The roll drive of a small camera head has a slip clutch, and this nut sets its grip: on a steel M24 x 1 shaft it presses a 24.2 x 31 mm wave washer with 230 N, must hold any setting, and feels up to 0.5 N m from the slipping washer. The shaft stands still while a pinion circles it, 22.5 mm from the axis, with an 8 mm hub beside the nut and 11 mm teeth that must get past the nut at assembly; a rotating plate begins 5.4 mm beyond the washer. The nut also carries a 4 x 3 mm magnet that marks upright for a sensor on the far side (its angle from upright is stored once the nut is locked), it works in dry gas, and 60 are needed a year.

Brass C360 turns cleanly, runs well on a steel thread and doesn't draw off the magnet's field. The nut is turned to 36 mm, so the pinion's hub passes it by 0.5 mm. Two sides are milled to 32 mm across. There the pinion's teeth, which come within 17 mm of the axis, slip past at assembly with 1 mm to spare.

At 4.5 mm thick it stays 0.9 mm clear of the rotating plate. Two 2.5 mm holes take a face spanner for setting.

Friction from the washer could turn a plain nut. A 0.5 mm slit therefore runs in from one edge across part of the thread, and an M2 countersunk screw draws it together. That locks the thread at any angle, with no second nut. The magnet's blind hole lies opposite the screw, 15 mm from the axis.

CAD program (CadQuery, mm):

```python
"""Ring nut. A face spanner sets the roll's clutch with it; a screw then draws the slit together, which locks the thread. A flat lets the pinion pass."""

import cadquery as cq

LEAD = 0.4  # chamfer of the two outer rims
CLEARANCE = {1.6: 1.8, 2: 2.4, 2.5: 2.9, 3: 3.4, 4: 4.5, 5: 5.5, 6: 6.6}
SUNK = 2.24  # ISO 10642 head, in diameters
NUT_THREAD, NUT_D, NUT_AF, NUT_T, MAGNET_D, MAGNET_T = 24, 36, 32, 4.5, 4, 3
NUT_HOLE_R, NUT_PIN_D, NUT_SLIT_W, NUT_SLIT_Y, NUT_LEAF = 15, 2.5, 0.5, 8, 1.5

MAGNET_AT, NUT_LOCK = (0, -NUT_HOLE_R), (0, NUT_HOLE_R)
NUT_SLIT_Z = NUT_T - NUT_LEAF - NUT_SLIT_W


def blind(d, depth):
    return (
        cq.Workplane("XZ")
        .polyline([(0, 0), (d / 2, 0), (d / 2, -depth), (0, -depth - 0.3 * d)])
        .close()
        .revolve(360, (0, 0), (0, 1))
        .val()
    )


pin_hole = blind(NUT_PIN_D, NUT_PIN_D)
pin_holes = (
    cq.Workplane("XY", origin=(0, 0, NUT_T))
    .polarArray(NUT_HOLE_R, 20, 360, 2)
    .eachpoint(lambda place: pin_hole.moved(place))
)

slit = (
    cq.Workplane("XY")
    .box(2 * NUT_D, NUT_D - NUT_SLIT_Y, NUT_SLIT_W, centered=(True, False, False))
    .translate((0, NUT_SLIT_Y, NUT_SLIT_Z))
)

nut = (
    cq.Workplane("XY")
    .circle(NUT_D / 2)
    .extrude(NUT_T)
    .edges("%CIRCLE")
    .chamfer(LEAD)
    .intersect(cq.Workplane("XY").box(NUT_AF, 2 * NUT_D, NUT_T, centered=(True, True, False)))
    .faces(">Z")
    .workplane(origin=(0, 0, NUT_T))
    .hole(NUT_THREAD)
    .pushPoints([MAGNET_AT])
    .hole(MAGNET_D + 0.05, MAGNET_T)
    .pushPoints([NUT_LOCK])
    .cskHole(CLEARANCE[2], SUNK * 2, 90, depth=NUT_LEAF)
    .pushPoints([NUT_LOCK])
    .hole(2)
    .cut(pin_holes)
    .cut(slit)
)

result = nut
```
